A robot's shank swings between two aluminium plates of the thigh. The pin it turns on also has to keep those plates from spreading.

- Datum: the shank's middle plane.
- Plates: one from -26 to -17, the other from 17 to 23.5, both with 15 mm bores.
- Shank: two PTFE-lined bushes of 15 bore, from 6.5 to 16.5 on either side.
- Load: 13.6 kN across the pin, from the knee's drive rod and the footfall together, shared by both bushes.
- Motion: 132 degrees, at up to 14 rad/s.
- It must come out with hand tools, so that the leg can be taken off.
- Dust, and no greasing.
- 300 a year are needed.

Each bush brings 6.8 kN, about 10 mm inside the middle of its plate. That bends the pin with some 66 N m, or 200 MPa at 15 mm diameter. Steel takes this easily. Wear decides the rest: lined bushes want a hard, smooth journal, so I choose 16MnCr5, turned, case-hardened and ground to 14.98. The pressure in a bush is 6,800 / (15 x 10) = 45 MPa.

To hold the plates together, one end has a head of 23 diameter, 2 thick. The other has an M5 thread, 10 deep, for a screw and a loose cap. The shank of the pin is 49.4 long where the plates span 49.5, so the cap bears on the plate before it meets the pin, and the screw draws the two in. With the screw out, the pin slides out toward its head. A round, smooth head would give no hold while the screw is undone: once the clamping is gone, the thread locker on the screw turns the pin along with it. So the head has a hexagon socket, 6 across flats and 4 deep, for a second key. It is broached before hardening, in a hole drilled 1.5 deeper for the chips.

The threaded end lies in the thicker plate, and its 5 mm hole takes only about 1 percent off the pin's bending strength. The socket's drilled hole ends 4.6 under the head, still inside the 6.5 of the other plate, where the pin bends little.

The part in build123d (millimetres):

```python
"""Knee axle. z = 0 is the underside of its head, which lies on the plate's outer face at 23.5 from the shank's middle plane; Z runs toward the other plate."""

import math
from build123d import *

JOURNAL = 0.02  # a shaft that runs in a wrapped bush is so much under size: f7
PITCH = {2.5: 0.45, 3: 0.5, 4: 0.7, 5: 0.8, 6: 1.0}  # ISO 261 coarse threads


def level(z, way=1):
    """The plane at height z, looking up or down; points on it keep their x, and looking down their y turns over."""
    return Plane((0, 0, z), x_dir=(1, 0, 0), z_dir=(0, 0, way))


def chamfered(corners):
    """A lathe outline of (diameter, z) or (diameter, z, chamfer) corners, as (radius, z) points."""
    points, plain = [], [Vector(c[0] / 2, c[1]) for c in corners]
    for k, corner in enumerate(corners):
        here, ends = plain[k], (plain[k - 1], plain[(k + 1) % len(plain)])
        points += [here + (end - here).normalized() * corner[2] for end in ends] if len(corner) > 2 else [here]
    return [(p.X, p.Y) for p in points]


def turned(corners, plane=Plane.XY, mode=Mode.ADD):
    """Revolves a lathe outline about the plane's normal."""
    with BuildSketch(Plane(plane.origin, x_dir=plane.x_dir, z_dir=-plane.y_dir)) as outline:
        with BuildLine():
            Polyline(*chamfered(corners), close=True)
        make_face()
    revolve(outline.sketch, Axis(plane.origin, plane.z_dir), mode=mode)


def holes(plane, spots, steps, point=False):
    """Holes into the face that plane lies on; steps are (diameter, depth), and point leaves a drill's tip."""
    if not spots:
        return
    corners, top = [(0, 0)], 0
    for diameter, depth in steps:
        corners, top = corners + [(diameter, -top), (diameter, -depth)], depth
    with BuildPart(mode=Mode.PRIVATE) as drill:
        turned(corners + [(0, -top - point * steps[-1][0] / 2 * math.tan(math.radians(20)))])
    add([plane.location * Pos(*spot) * drill.part for spot in spots], mode=Mode.SUBTRACT)


def tapped(plane, spots, size, depth, through=False):
    """Threads at their major diameter; a blind one is drilled two pitches deeper."""
    core = [] if through else [(size - PITCH[size], depth + 2 * PITCH[size])]
    holes(plane, spots, [(size, depth), *core], point=not through)


THIGH_IN, THIGH_OUT = -26, 23.5
KNEE_AXLE = 15
AXLE_SCREW, AXLE_THREAD = 5, 10
AXLE_KEY, AXLE_KEY_DEPTH = 6, 4  # hexagon socket in the head, which holds the pin while its screw is undone


def axle_outline(diameter, length):
    return [(0, -2), (diameter + 8, -2, 0.6), (diameter + 8, 0), (diameter - JOURNAL, 0), (diameter - JOURNAL, length - 0.1, 0.5), (0, length - 0.1)]


diameter = KNEE_AXLE
length = THIGH_OUT - THIGH_IN

with BuildPart() as part:
    turned(axle_outline(diameter, length))
    tapped(level(length - 0.1), [(0, 0)], AXLE_SCREW, AXLE_THREAD)
    holes(level(-2, -1), [(0, 0)], [(AXLE_KEY + 0.1, AXLE_KEY_DEPTH + 1.5)], point=True)  # drilled first, with room for the broach's chips
    with BuildSketch(level(-2)):
        RegularPolygon(AXLE_KEY / 2, 6, major_radius=False)
    extrude(amount=AXLE_KEY_DEPTH, mode=Mode.SUBTRACT)

result = part.part
```
